This is the top half of a small quadcopter's X-shaped body. z from the ground, x from the centre along each of four arms, mm.

- Lower half: joint at z 71. Half-width 13.1 at x 60, 9.4 at x 91, 13.8 at the rotor; tip at x 131.9. Screws of 1.4 rise to z 74.2 at (51, 0) and (80, ±7.5).
- Rotor at x 114.6: a 5.7 tube passes through.
- Motor: 8.5 can at x 104.1, top at z 84, about 50 K over the air. It needs air, and no fingertip may reach it. Blades sweep above z 88 there.
- Propeller guard on top at z 75.3: 2.2 pegs 8.5 from the rotor, ±78° from outward; 1.4 screw 6.5 outboard. Level push on its rim: 8 N.
- Cover screw from below, 14.1 outboard, to z 70.8.
- Rear door: 28.6 wide, top at z 76.3. Front switch: top at z 74.7. Central electronics: up to z 84.
- 100,000 a year.

The shell is thin, broad and full of screw points, so I mould it in ABS with a 0.9 mm wall. A low dome clears the electronics and runs out into four arms.

A can that reaches z 84 stands well above the 75.3 mm deck, so each motor gets its own hump, topped at z 87 to stay under the blades. Seven narrow slots fan round the can and let the wash in. Their width and the hump's stand-off keep fingertips away. Two more slots behind the motor's axis let the air out. A rib ends 0.8 mm above the can, so the motor cannot climb out of place, yet the warm metal does not touch the ABS.

Screws form their own threads in 1.1 mm pilots. At the seam they get 74.2 - 71 = 3.2 mm of grip. At the pod's tip the boss reaches down to z 67.5 to meet the cover screw. Notches at front and rear leave room for the switch lever and the door.

CAD program (FreeCAD, mm):

```python
"""Upper shell."""

import math
import FreeCAD as App
import Part
from FreeCAD import Vector

SQUARE = 162
REACH = SQUARE / math.sqrt(2)
ARMS = (-45, -135, 135, 45)  # front left, front right, rear right, rear left
DRAFT = 0.7
SEAM, WALL = 71, 0.9
BELLY_Z, POD_Z, DECK_Z, DOME_Z = 58, 62, 75.3, 88
POD_LONG, POD_WIDE = 17.3, 13.8
RIM = [(24.5, 24.5), (30, 20.2), (40, 16.5), (60, 13.1), (80, 10.3), (91, 9.4), (102, 11.3), (109, 13.1)]
SPINE = [(24.5, 0), (30, 17), (40, 36), (60, 58), (90, 90), (102, 103), (114.5, 112), (126, 115), (132, 116)]
HEIGHTS = {-1: [(0, BELLY_Z), (56, BELLY_Z), (73, 60), (88, POD_Z), (140, POD_Z)],
           1: [(-15, 87), (0, DOME_Z), (15, 87), (30, 83.4), (42, 79), (58, 76.6), (80, 76.2), (102, DECK_Z), (140, DECK_Z)]}
LEAN = {-1: [(20, 4.2), (24.5, 4.2), (40, 2.9), (60, 1.7), (80, 0.9), (100, 0.7), (132, 0.7)],
        1: [(20, 4.5), (24.5, 4.5), (40, 3.2), (60, 2), (80, 1), (100, 0.7), (132, 0.7)]}
SHOULDER = {-1: [(20, 7.3), (24.5, 7.3), (40, 6), (60, 4.6), (80, 3.2), (100, 2.4), (132, 2.4)],
            1: [(20, 11), (24.5, 11), (40, 8.5), (60, 6), (80, 4), (100, 3), (132, 3)]}
SHOULDER_INSET = {-1: 0.7, 1: 0.5}  # the share of the wall that keeps it even round the shoulder
ARM_SCREWS = [(80, 7.5), (80, -7.5)]
ROOT_SCREW = (51, 0)  # on the arm's centre line
SCREW_SEAT = 68.2
VENT_X, VENT_Y, VENT_PITCH, VENT_ANGLE, VENT_WIDE = 65, 7.7, 2.9, 50, 1
VENT_LENGTHS = (5.8, 5.8, 4.2)
CROWN = (7, 0.35)  # flat on the dome, where the shell is gated
PILOT = 1.1
BOSS = 3.2
MODULE = 0.3
WHEEL_TEETH = 60
PINION_TEETH = 10
MOTOR_X = -MODULE * (WHEEL_TEETH + PINION_TEETH) / 2
MOTOR_D = 8.5
MOTOR_LONG = 20
MOTOR_Z = 64
TUBE_D = 5.6
HUMP_TOP, HUMP_VENT, HUMP_PITCH = 87, (5, 1.4), 2.4
GRILLE_SLOTS, GRILLE_PITCH, GRILLE_R, GRILLE_WIDE, GRILLE_SILL = 7, 36, (3.3, 7.3), (1.1, 2.3), 76.1  # a slot's inner and outer end
KEEPER_GAP = 0.8  # air between the warm can and the rib above it
EAR_X = 14.1
EAR_JOINT = 67.5
GUARD_ROOT = 8.5
GUARD_SCREW_X = 6.5  # midway between the root's tips and the edge of the deck, so that the spokes give before the screw does
GUARD_PEGS, GUARD_PEG_D, GUARD_SOCKET_Z = (-78, 78), 2.2, 71.8
DOOR_HALF = 14.3
DOOR_TOP = 76.5
DOOR_GAP = 0.2
DOOR_AXIS = (29.5, 61.2)
SWITCH, SWITCH_Y, SWITCH_Z, SWITCH_THROW = (8.6, 4.4, 4.7), -29.8, 70, 2  # standard SK-12D07 slide switch


def blend(table, x):
    """The value at x on a smooth curve through the table's rows that never overshoots them."""
    rates = [(b[1] - a[1]) / (b[0] - a[0]) for a, b in zip(table, table[1:])]
    slopes = [rates[0], *(2 * p * q / (p + q) if p * q > 0 else 0 for p, q in zip(rates, rates[1:])), rates[-1]]
    k = max(i for i in range(len(table) - 1) if i == 0 or table[i][0] <= x)
    h = table[k + 1][0] - table[k][0]
    t = (x - table[k][0]) / h
    return (1 + 2 * t) * (1 - t) ** 2 * table[k][1] + t * (1 - t) ** 2 * h * slopes[k] + t * t * (3 - 2 * t) * table[k + 1][1] + t * t * (t - 1) * h * slopes[k + 1]


def polar(r, angle):
    return r * math.cos(math.radians(angle)), r * math.sin(math.radians(angle))


def turned(shape, angle):
    return shape.rotated(Vector(0, 0, 0), Vector(0, 0, 1), angle)


def moved(shape, x, y=0):
    return shape.translated(Vector(x, y, 0))


def on_arms(shapes, r=0):
    """A copy of each shape on every arm, r out from the centre."""
    return [turned(moved(shape, r), a) for a in ARMS for shape in shapes]


def pin(d, root, tip, draft=DRAFT):
    """An upright boss or core pin, d across at its tip and wider toward its root."""
    base, way, long = Vector(0, 0, root), Vector(0, 0, tip - root), abs(tip - root)
    if not draft:
        return Part.makeCylinder(d / 2, long, base, way)
    return Part.makeCone(d / 2 + long * math.tan(math.radians(draft)), d / 2, long, base, way)


def rib(long, wide, root, tip, draft=DRAFT):
    """An upright rib or block, long by wide at its tip and larger toward its root."""
    more = 2 * abs(tip - root) * math.tan(math.radians(draft))
    ends = []
    for a, b, z in ((long + more, wide + more, root), (long, wide, tip)):
        corners = [Vector(x * a / 2, y * b / 2, z) for x, y in ((-1, -1), (1, -1), (1, 1), (-1, 1), (-1, -1))]
        ends.append(Part.makePolygon(corners))
    return Part.makeLoft(ends, True, True)


def teardrop(head_x, head_r, tail_x, tail_r, z):
    """Two circles on the x axis and the tangents between them."""
    lean = math.asin((head_r - tail_r) / (head_x - tail_x))
    a = Vector(head_x - head_r * math.sin(lean), head_r * math.cos(lean), z)
    b = Vector(tail_x - tail_r * math.sin(lean), tail_r * math.cos(lean), z)
    c, d = Vector(b.x, -b.y, z), Vector(a.x, -a.y, z)
    return Part.Wire([Part.Arc(d, Vector(head_x + head_r, 0, z), a).toShape(),
                      Part.LineSegment(a, b).toShape(),
                      Part.Arc(b, Vector(tail_x - tail_r, 0, z), c).toShape(),
                      Part.LineSegment(c, d).toShape()])


def slot(long, wide, z):
    """A round-ended slot along x, centred on the z axis."""
    x = (long - wide) / 2
    return teardrop(x, wide / 2, -x, wide / 2, z)


def wall_boss(d, root, tip, draft=DRAFT):
    """A screw boss that runs into the wall on its +x side."""
    r = d / 2 + abs(tip - root) * math.tan(math.radians(draft))
    return Part.makeLoft([teardrop(6, r, 0, r, root), teardrop(6, d / 2, 0, d / 2, tip)], True, True)


def rim_line():
    """A cubic spline through the rim's points, with unit tangents at its ends."""
    pod = [(REACH + POD_LONG * math.cos(math.radians(a)), POD_WIDE * math.sin(math.radians(a))) for a in (90, 68, 45, 22, 0)]
    points = [Vector(x, y, 0) for x, y in RIM + pod]
    n = len(points)
    h = [(b - a).Length for a, b in zip(points, points[1:])]
    rates = [(b - a) * (1 / step) for a, b, step in zip(points, points[1:], h)]
    slopes = [Vector(1, -1, 0).normalize(), *rates[1:], Vector(0, -1, 0)]
    for _ in range(60):  # settles on the slopes that keep the curvature continuous
        for i in range(1, n - 1):
            pull = (rates[i - 1] * 3 - slopes[i - 1]) * h[i] + (rates[i] * 3 - slopes[i + 1]) * h[i - 1]
            slopes[i] = pull * (1 / (2 * (h[i - 1] + h[i])))
    poles, knots = [points[0]], [0.0]
    for i, step in enumerate(h):
        poles += [points[i] + slopes[i] * (step / 3), points[i + 1] - slopes[i + 1] * (step / 3)]
        knots.append(knots[-1] + step)
    poles.append(points[-1])
    line = Part.BSplineCurve()
    line.buildFromPolesMultsKnots(poles, [4] + [2] * (n - 2) + [4], knots, False, 3)
    return line


def skin(side, inset=0.0):
    """The airframe below (-1) or above (1) its seam, as a solid; with an inset, what lies that far under its surface."""
    line = rim_line()
    long = line.length()
    sections = []
    for u in [line.parameterAtDistance(long * k / 40, line.FirstParameter) for k in range(40)] + [line.LastParameter]:
        rim, along = line.getD1(u)
        along.normalize()
        inward, spine = Vector(along.y, -along.x, 0), Vector(blend(SPINE, rim.x), 0, 0)
        lean = blend(LEAN[side], rim.x)
        edge = rim + inward * (blend(SHOULDER[side], rim.x) + 0.1 * inset)
        plan = [rim + inward * inset, rim + inward * (0.3 * lean + inset), rim + inward * (lean + SHOULDER_INSET[side] * inset), edge,
                edge + (spine - edge) * 0.25, edge + (spine - edge) * 0.65, spine]
        poles = [Vector(p.x, p.y, SEAM + rise * (blend(HEIGHTS[side], p.Length) - side * inset - SEAM)) for p, rise in zip(plan, (0, 0.6, 1, 1, 1, 1, 1))]
        curve = Part.BSplineCurve()
        curve.buildFromPolesMultsKnots(poles, [4, 1, 1, 1, 4], [0, 0.25, 0.5, 0.75, 1], False, 3)
        sections.append(Part.Wire([curve.toShape()]))
    eighth = Part.makeLoft(sections, False, False, False, 8).Faces[0]
    other = eighth.mirror(Vector(0, 0, 0), Vector(0, 1, 0)).Faces[0]
    faces = [turned(face, a) for a in ARMS for face in (eighth, other)]  # in order round the rim
    seam = Part.Face(Part.Wire([e for face in faces for e in face.Edges if abs(e.CenterOfMass.z - SEAM) < 0.001]))
    sewn = Part.Compound([*faces, seam])
    sewn.sewShape()
    return Part.Solid(sewn.Shells[0])


def vent_slots():
    slots = []
    for side in (1, -1):
        for k, long in enumerate(VENT_LENGTHS):
            dx, dy = polar((VENT_LENGTHS[0] - long) / 2, 180 - VENT_ANGLE)
            vent = Part.Face(slot(long, VENT_WIDE, BELLY_Z - 1)).extrude(Vector(0, 0, DOME_Z - BELLY_Z))
            slots.append(moved(turned(vent, -side * VENT_ANGLE), VENT_X + (k - 1) * VENT_PITCH + dx, side * (VENT_Y + dy)))
    return slots


def hump(inset=0.0):
    """The fairing over a motor and its leads."""
    top = HUMP_TOP - inset
    fairing = Part.makeLoft([teardrop(MOTOR_X, MOTOR_D / 2 + 2.4 - inset, -24, 3.9 - inset, SEAM + 1.5 - inset),
                             teardrop(MOTOR_X, MOTOR_D / 2 + 1.6 - inset, -16.4 - inset / 2, 3.9 - inset, top)], True, True)
    return fairing.makeFillet(2.4 - inset, [e for e in fairing.Edges if e.BoundBox.ZMin > top - 0.01])


def grille():
    """The slots round a motor, which let the propeller's wash on to the can and keep a child's finger off it."""
    slope = (GRILLE_WIDE[1] - GRILLE_WIDE[0]) / 2 / (GRILLE_R[1] - GRILLE_R[0])
    ends = []
    for z in (GRILLE_SILL, HUMP_TOP + 1):
        more = (z - GRILLE_SILL) * math.tan(math.radians(0.55))
        side = [(r, GRILLE_WIDE[0] / 2 + slope * (r - GRILLE_R[0]) + more * math.hypot(1, slope))
                for r in (GRILLE_R[0] - more, GRILLE_R[1] + more)]
        corners = [Vector(r, -y, z) for r, y in side] + [Vector(r, y, z) for r, y in side[::-1]]
        ends.append(Part.makePolygon(corners + corners[:1]))
    opening = Part.makeLoft(ends, True, True)
    fan = (GRILLE_SLOTS - 1) * GRILLE_PITCH
    return [moved(turned(opening, k * GRILLE_PITCH - fan / 2), MOTOR_X) for k in range(GRILLE_SLOTS)]


def upper_body(inset=0.0):
    return skin(1, inset).fuse(on_arms([hump(inset)], REACH))


def upper_arm_bosses():
    bosses = [moved(turned(wall_boss(BOSS, DOME_Z, SEAM - 1), math.copysign(90, y)), x, y) for x, y in ARM_SCREWS]
    bosses.append(moved(pin(BOSS, DOME_Z, SEAM - 1), *ROOT_SCREW))
    bosses.append(moved(wall_boss(BOSS, DECK_Z, SEAM - 1), REACH + EAR_X))
    for a in GUARD_PEGS:
        x, y = polar(GUARD_ROOT, a)
        bosses.append(moved(pin(GUARD_PEG_D + 2.1, DECK_Z, GUARD_SOCKET_Z), REACH + x, y))
    bosses.append(moved(pin(BOSS, DECK_Z, SEAM - 1), REACH + GUARD_SCREW_X))
    # keeps the motor in mesh
    bosses.append(moved(rib(0.8, 4, HUMP_TOP, MOTOR_Z + MOTOR_LONG + KEEPER_GAP), REACH + MOTOR_X - 1))
    return bosses


def upper_arm_holes():
    holes = vent_slots()
    for side in (-1, 1):  # air leaves behind the motor
        vent = Part.Face(slot(*HUMP_VENT, HUMP_TOP + 1)).extrude(Vector(0, 0, -3.2))
        holes.append(moved(turned(vent, 90), REACH + MOTOR_X - 1.8 * HUMP_PITCH + side * HUMP_PITCH / 2))
    for x, y in (*ARM_SCREWS, ROOT_SCREW):
        holes.append(moved(pin(PILOT, SEAM - 1, SCREW_SEAT + 6.6, 0), x, y))
    holes.append(moved(pin(TUBE_D + 0.5, SEAM, DECK_Z + 1, 0), REACH))
    holes += [moved(opening, REACH) for opening in grille()]
    holes.append(moved(pin(PILOT, EAR_JOINT - 1, SEAM + 2, 0), REACH + EAR_X))
    for a in GUARD_PEGS:
        x, y = polar(GUARD_ROOT, a)
        holes.append(moved(pin(GUARD_PEG_D + 0.2, SEAM, DECK_Z + 1, 0), REACH + x, y))
    holes.append(moved(pin(PILOT, SEAM - 1, DECK_Z + 1, 0), REACH + GUARD_SCREW_X))
    return holes


def switch_notch():
    return moved(rib(2.9 + SWITCH_THROW, 4, SEAM - 1, SWITCH_Z + SWITCH[2] / 2 + 1.35, 1), 0, SWITCH_Y - SWITCH[1] / 2 - 2.2)


def door_notch():
    return moved(rib(2 * (DOOR_HALF + DOOR_GAP) + 0.2, 16, SEAM - 1, DOOR_TOP), 0, DOOR_AXIS[0] + 8)


# holds the switch down
switch_rib = moved(rib(0.8, 6, DOME_Z, SWITCH_Z + SWITCH[2] + 0.15, 0.55), 0, SWITCH_Y - 1)
room = upper_body(WALL).cut(on_arms(upper_arm_bosses()) + [switch_rib])

shell = upper_body().fuse(pin(CROWN[0], DOME_Z - WALL / 2, DOME_Z + CROWN[1], 30))
shell = shell.cut(room)
shell = shell.fuse(on_arms([pin(BOSS - 0.2, SEAM, EAR_JOINT)], REACH + EAR_X))
shell = shell.cut(on_arms(upper_arm_holes()) + [switch_notch(), door_notch()])

result = shell.removeSplitter()
Part.show(result)
```
